A floor-standing machine of about 3 t rests on a low base frame. This part is the base's long member, one at the front and one at the rear.

1. Positions are along the beam from its middle; heights are from the floor.
2. Four posts, 80 mm square, stand on it at -1,200, -720, 570 and 1,200 mm, with their feet at 220 mm.
3. Cross members, 80 x 80 mm, butt against its inner side at the same four places.
4. Two fork pockets, 180 mm wide, lie against its underside at -525 and 375 mm; their tops are at 140 mm.
5. An 8 mm plug, welded into each end, shuts the beam and carries the block of a corner foot; the blocks begin at ±1,240 mm, against its ends.
6. On the forks, each end post hangs 2 kN on it, shock included.
7. Workshop air; 80 a year.

Posts at 220 mm and fork pockets at 140 mm leave exactly 80 mm of height, and the posts are 80 mm wide. A square tube of 80 x 80 mm therefore meets every neighbour flush. Its length is 2,480 mm, from one corner foot to the other.

The wall is the free choice. Lifting is the worst case: the right end post hangs 735 mm beyond the edge of its fork pocket, so 2 kN x 735 mm = 1.47 kN m. The post at 570 mm also stands 105 mm beyond that edge. Even if the four inner posts carried the whole 3 t, doubled for shock, each would hang 15 kN on its beam and add 15 kN x 105 mm = 1.58 kN m. An 80 x 80 x 4 mm tube has a section modulus of 27,800 mm³, so the 3.05 kN m of both posts gives 110 MPa. S235 yields at 235 MPa, over twice that, and 4 mm is easy to weld to posts and cross members.

The beam is stock hollow section sawn square at both ends. It has no holes: everything that meets it is welded on, so there is nothing to drill or to line up beforehand.

CAD program (build123d, mm):

```python
"""Base beam. Its origin is the middle of the tube, 180 mm above the floor."""

import math
from build123d import *

X, Y, Z = Vector(1, 0, 0), Vector(0, 1, 0), Vector(0, 0, 1)
HALF_W = 1300
INSET = 60
TUBE = 80
TUBE_WALL = 4
FRAME_X = HALF_W - INSET
CUT = Mode.SUBTRACT
SKETCH_PLANES = {"x": (Plane.YZ, X), "y": (Plane.XZ, Y), "z": (Plane.XY, Z)}


def about(middle, size):
    return middle - size / 2, middle + size / 2


def across(axis, span):
    """The sketch plane where span starts; its two coordinates are the other axes in the order x, y, z."""
    plane, way = SKETCH_PLANES[axis]
    return Plane(origin=way * min(span), x_dir=plane.x_dir, z_dir=plane.z_dir)


def push(sketch, axis, span, mode):
    extrude(sketch.sketch, amount=max(span) - min(span), dir=SKETCH_PLANES[axis][1], mode=mode)


def rounded(outline):
    """Sketches an outline of (u, v) or (u, v, corner radius)."""
    with BuildSketch() as sketch:
        Polygon(*[p[:2] for p in outline], align=None)
        for radius in sorted({p[2] for p in outline if len(p) > 2}):
            spots = [p[:2] for p in outline if p[2:] == (radius,)]
            fillet([v for v in sketch.vertices() if any(math.dist((v.X, v.Y), s) < 1e-4 for s in spots)], radius)
    return sketch.sketch


def prism(axis, span, outline, mode=Mode.ADD):
    with BuildSketch(across(axis, span)) as sketch:
        add(rounded(outline))
    push(sketch, axis, span, mode)


def pad(axis, span, size, at=((0, 0),), r=0, mode=Mode.ADD):
    """Extrudes rectangles, with round corners if r is given."""
    with BuildSketch(across(axis, span)) as sketch:
        with Locations(*at):
            if r:
                RectangleRounded(*size, r)
            else:
                Rectangle(*size)
    push(sketch, axis, span, mode)


def window(axis, span, size, at=((0, 0),), r=0):
    pad(axis, span, size, at, r, CUT)


def box_tube(length, w, h, wall, mitres=()):
    """Hollow section along x, about its middle. A mitred end (-1, 1) is long on the -y side."""
    pad("x", about(0, length), (w, h), r=2 * wall)
    window("x", about(0, length), (w - 2 * wall, h - 2 * wall), r=wall)
    for end in mitres:
        prism("z", about(0, h), [(end * length / 2, -w / 2), (end * length / 2, w / 2), (end * (length / 2 - w), w / 2)], CUT)


with BuildPart() as beam:
    box_tube(2 * FRAME_X, TUBE, TUBE, TUBE_WALL)

result = beam.part
```
